Design the cover for the back and sides of the thumb in an air-driven training glove. It carries the thumb's actuator.

Distances run along the thumb's back from the seam with the glove's body.

- Body seam at 0; thumb tip at about 93 mm. The relaxed thumb bends 47° between them.
- A fingertip pocket joins the edge from 27 mm to the tip. There the edge must lie in one plane, 7 mm below the crown at 27 mm and 2.5 mm below it at the tip.
- A flexible strip 17 mm wide lies along the crown and is fastened to it.
- The thumb needs 11.5 mm to the left of the strip's centre line and 10 mm to the right. It narrows by 30% over the last 24 mm.
- Behind the pocket the palm side stays open.
- The pocket pulls with about 1.5 N when the thumb is opened. Skin contact.
- 30,000 a year.

This cover must curve along the thumb and round it at once. Stretch laminate, 1.5 mm thick, is drawn over a last and trimmed, so it needs no darts under the strip.

Across the thumb, the surface falls away with the cube of the distance from the crown. The middle 10 mm stays within about 1.3 mm of level, which gives the middle of the strip a bed, and the sides then turn down steeply. The strip is 17 mm wide, and its edges stand up to 4.6 mm clear of the cloth, so it is stitched down within the middle 10 mm.

At the body seam the edges hang 5.5 mm below the crown on the left and 3 mm on the right. Both reach 7 mm where the pocket starts. From there the edge lies in one plane, so the pocket's rim can be flat too. Side cuts and one flat cut from the body seam to the tip would leave it hanging up to 1.4 mm below that plane, because the thumb narrows near the tip and the side cuts don't. So the last 21 mm is trimmed along the plane itself. Where this trim starts, the edge hangs 0.1 mm below the plane, which the soft cloth takes up in sewing.

The sides are trimmed to a total width of 21.5 mm. Toward the tip the width shrinks by 30% and the crown drops 2.5 mm, which closes the end in a round.

The model, in CadQuery:

```python
"""Thumb sleeve.

The origin is at the tip, in the plane of the pocket's seam; y points out past the tip and z away from the thumb.
The actuator is a bellows: ribbed sections with plain necks between them. Lengths s run along its axis, which is longer
than the thumb's back: the body seam is at s = 9, the pocket starts at 40 and the tip is at 114."""

import math
import cadquery as cq

PITCH, NECK_L = 20, 7.2
SECTION = PITCH - NECK_L
ROOT_BEND = 9
BENDS = (ROOT_BEND, 11, 9, 12, 10)  # degrees by which each ribbed section is bent on the relaxed hand
LEVER = 13  # from the bellows' axis down to the cloth
LAMINATE = 1.5
START = 9
HALVES = (11.5, 10)
EDGES = ((5, 2), (6, 4.5))
SEAM = (7, 2.5)
TIP_L = 14
TAPER = 0.3
FULLNESS, TAPER_L = 3, 24  # the power by which a section falls away from its crown; the length over which a tip narrows
TRIM_L = 21  # the length before the tip over which the edge is trimmed along the plane of the pocket's seam

# How far along the digit its pocket begins, its crown starts to fall, and its tip lies
MOUTH = len(EDGES) * PITCH
LAST = len(BENDS) * PITCH
TIP = LAST + TIP_L


def pos(x=0, y=0, z=0):
    return cq.Location(cq.Vector(x, y, z))


def tilt(angle):
    return cq.Location(cq.Vector(0, 0, 0), cq.Vector(1, 0, 0), angle)


def point(place, x=0, y=0, z=0):
    return cq.Vector(*(place * pos(x, y, z)).toTuple()[0])


def along(neck, bend, s):
    """The frame s mm into the ribbed section that follows this neck."""
    radius = SECTION / math.radians(bend)
    return neck * pos(0, NECK_L / 2, -radius) * tilt(-bend * s / SECTION) * pos(0, 0, radius)


# The frames of the bellows' necks, from its root to its tip
necks = [pos()]
for bend in BENDS:
    necks.append(along(necks[-1], bend, SECTION) * pos(0, NECK_L / 2, 0))


def spine(s):
    """The frame on the inside of the sleeve's crown, s mm along its bellows."""
    k = min(max(int(s // PITCH), 0), len(BENDS) - 1)
    rest = s - k * PITCH - NECK_L / 2
    bent = min(max(rest, 0), SECTION)
    return along(necks[k], BENDS[k], bent) * pos(0, rest - bent, -LEVER - LAMINATE)


def line_frame(a, b):
    """A frame at b in the digit's middle plane, whose y comes from a."""
    return pos(b.x, b.y, b.z) * tilt(math.degrees(math.atan2(b.z - a.z, b.y - a.y)))


# At the tip, in the plane of the pocket's seam
seam_frame = line_frame(point(spine(MOUTH), z=-SEAM[0]), point(spine(TIP), z=-SEAM[1]))

# The sleeve's own frame: at the tip, with the inside of all its edges above z = 0
sleeve_frame = line_frame(point(spine(START), z=-max(EDGES[0]) - 1), point(seam_frame))
home = sleeve_frame.inverse


def seam_depth(s):
    frame = seam_frame.inverse * spine(s)
    origin = point(frame)
    return origin.z / (point(frame, z=1) - origin).z


def eased(values, place):
    """A smooth curve through values that stand one apart."""
    k = min(max(math.floor(place), 0), len(values) - 2)
    ends = [2 * values[0] - values[1], *values, 2 * values[-1] - values[-2]]
    (a, b, c, d), u = ends[k:k + 4], place - k
    return b + u * (c - a + u * (2 * a - 5 * b + 4 * c - d + u * (3 * (b - c) + d - a))) / 2


def sleeve_section(s):
    """The frame of the sleeve's crown, its half widths and the drops to its edges."""
    if s < MOUTH:
        rows = [*EDGES, *([seam_depth(at)] * 2 for at in (MOUTH, MOUTH + PITCH))]
        drops = [eased(side, s / PITCH) for side in zip(*rows)]
    else:
        drops = [seam_depth(min(s, TIP))] * 2
    fall = SEAM[1] * (max(s - LAST, 0) / TIP_L) ** 2
    narrow = 1 - TAPER * max(1 - (TIP - s) / TAPER_L, 0) ** 2
    return spine(s) * pos(0, 0, -fall), [half * narrow for half in HALVES], drops


def section_wire(s):
    """A section of the sleeve's inside; u runs from -1 at its left edge to 1 at its right."""
    crown, halves, drops = sleeve_section(s)
    row = []
    for k in range(-8, 9):
        u = k / 6
        row.append(point(home * crown, u * halves[u > 0], 0, -drops[u > 0] * abs(u) ** FULLNESS))
    parameters = [float(k) for k in range(len(row))]
    return cq.Wire.assembleEdges([cq.Edge.makeSpline(row, parameters=parameters)])


# The face over which the sleeve is stretched, which runs past the cloth's edges all round
stations = [*range(-5, LAST, 5), *(LAST + k * (TIP - LAST) / 4 for k in range(6))]
last = cq.Solid.makeLoft([section_wire(s) for s in stations])
face = cq.Workplane(obj=last).faces("%BSPLINE").val()
cloth = face.thicken(math.copysign(LAMINATE, face.normalAt().z))

# The block to which it is trimmed
back, top = point(home * spine(START)).y, 2 * PITCH
knee, nose = (point(home * seam_frame, y=y) for y in (-TRIM_L, PITCH))  # between them the block's underside is the seam's plane
side = [(back, 0), (knee.y, 0), (knee.y, knee.z), (nose.y, nose.z), (nose.y, top), (back, top)]
block = cq.Workplane("YZ").workplane(offset=-HALVES[0]).polyline(side).close().extrude(sum(HALVES))

result = cq.Workplane(obj=cloth).intersect(block)
```
